Hot air circulates in a steel jacket round the incubator's chamber. This is the jacket's rear wall, which closes a shell 622 × 812 mm inside. Positions are from the chamber's axis, seen from the front, right and up positive.

- Chamber ports pass through: 20 mm at (0, 335), (0, 134) and (-100, -335); 50 mm at (38, 335) and (0, 269).
- Four chamber posts end against the front of this wall at (±230, ±325). M5 screws clamp it between them and 16 mm ceramic spacers.
- Two heaters, 0.7 kg each, have M14 necks at x = ±242 and ±282, y = -392.
- A thermal cut-out takes 2.9 mm tapping screws at (20, -328) and (20, -352).
- The circulating fan is withdrawn backward at the centre, with a cap 156 mm wide and high.

The chamber heats from 20 to 180 °C and expands by 17×10⁻⁶ per kelvin; heater surfaces reach 380 °C. Build rate: 1,500 a year.

Nearly everything that enters the jacket comes through this wall, so accurate hole positions and room for growth decide it. Laser cutting places all the holes in one set-up. The wall is 1 mm galvanised sheet, left unpainted because of the heat.

Flanges of 12 mm on all four sides point forward. They lap inside the shell for welding and stiffen the sheet.

Port holes are 4 mm larger than the ports. The farthest small port moves at most 350 × 17×10⁻⁶ × 160 = 1.0 mm from the axis, within the 2 mm of play. The two upper holes, 38 mm apart, run into each other.

The post holes are 7 mm: wide enough for the M5 screws to find their posts, and small enough for the 10 mm posts to bear on the sheet. Heater necks get 14.5 mm holes, and the cut-out's screws 2.2 mm pilots. The central opening is 160 mm square, which leaves at least 2 mm round the fan's cap.

The part in FreeCAD (millimetres):

```python
"""Jacket back."""

import math
import FreeCAD as App
import Part
from FreeCAD import Vector

THIN = 1
LIP = 12
NOZZLE, PROBE, SENSOR, SPARE_PORT = (0, 335), (0, 134), (38, 335), (0, 269)
VENT = (-100, -335)
SMALL_PORTS, LARGE_PORTS = [NOZZLE, PROBE, VENT], [SENSOR, SPARE_PORT]
SMALL_D = 20
LARGE_D = 50
PORT_PLAY = 4
POSTS = [(x, v) for x in (-230, 230) for v in (-325, 325)]
JW = 624
JH = 814
MOTOR_WAY = 160
HEATERS, CUT_OUT = [(-262, -392), (262, -392)], (20, -340)
HEATER_LEGS = [(x + a, v) for x, v in HEATERS for a in (-20, 20)]
CUT_OUT_SCREWS = [(CUT_OUT[0], CUT_OUT[1] + b) for b in (-12, 12)]


def holes(shape, places, d, depth=200):
    return shape.cut([Part.makeCylinder(d / 2, 2 * depth, Vector(x, y, -depth)) for x, y in places])


def folded(size, height, t, width):
    """A bracket: its section lies in y and z, its width along x."""
    h = size / 2
    r = 2 * t  # outside radius of the bends; the inside radius is t

    def p(y, z):
        return Vector(-width / 2, y, z)

    def bend(side, radius):
        y, z = side * (h - r), r
        k = radius * math.sqrt(0.5)
        return Part.Arc(p(y + side * radius, z), p(y + side * k, z - k), p(y, z - radius)).toShape()

    edges = [
        Part.makeLine(p(-h, height), p(-h, r)),
        bend(-1, r),
        Part.makeLine(p(-h + r, 0), p(h - r, 0)),
        bend(1, r),
        Part.makeLine(p(h, r), p(h, height)),
        Part.makeLine(p(h, height), p(h - t, height)),
        Part.makeLine(p(h - t, height), p(h - t, r)),
        bend(1, t),
        Part.makeLine(p(h - r, t), p(-h + r, t)),
        bend(-1, t),
        Part.makeLine(p(-h + t, r), p(-h + t, height)),
        Part.makeLine(p(-h + t, height), p(-h, height)),
    ]
    section = Part.Face(Part.Wire(edges))
    return section.extrude(Vector(width, 0, 0))


def tray(w, d, t, height):
    """A plate on z = 0 with flanges on all four sides, by its outside sizes; the corners stay open."""
    inset = 2 * t + 0.3
    along_x = folded(d, height, t, w - 2 * inset)
    along_y = folded(w, height, t, d - 2 * inset).rotated(Vector(0, 0, 0), Vector(0, 0, 1), 90)
    return along_x.fuse(along_y).removeSplitter()


def port_holes(shape, large):
    shape = holes(shape, SMALL_PORTS, SMALL_D + PORT_PLAY)
    return holes(shape, large, LARGE_D + PORT_PLAY)


def jacket_end():
    return tray(JW - 2 * THIN, JH - 2 * THIN, THIN, LIP)


part = port_holes(jacket_end(), LARGE_PORTS)
for places, d in ((POSTS, 7), (HEATER_LEGS, 14.5), (CUT_OUT_SCREWS, 2.2)):
    part = holes(part, places, d)
part = part.cut(Part.makeBox(MOTOR_WAY, MOTOR_WAY, 6, Vector(-MOTOR_WAY / 2, -MOTOR_WAY / 2, -3)))

result = part
Part.show(result)
```
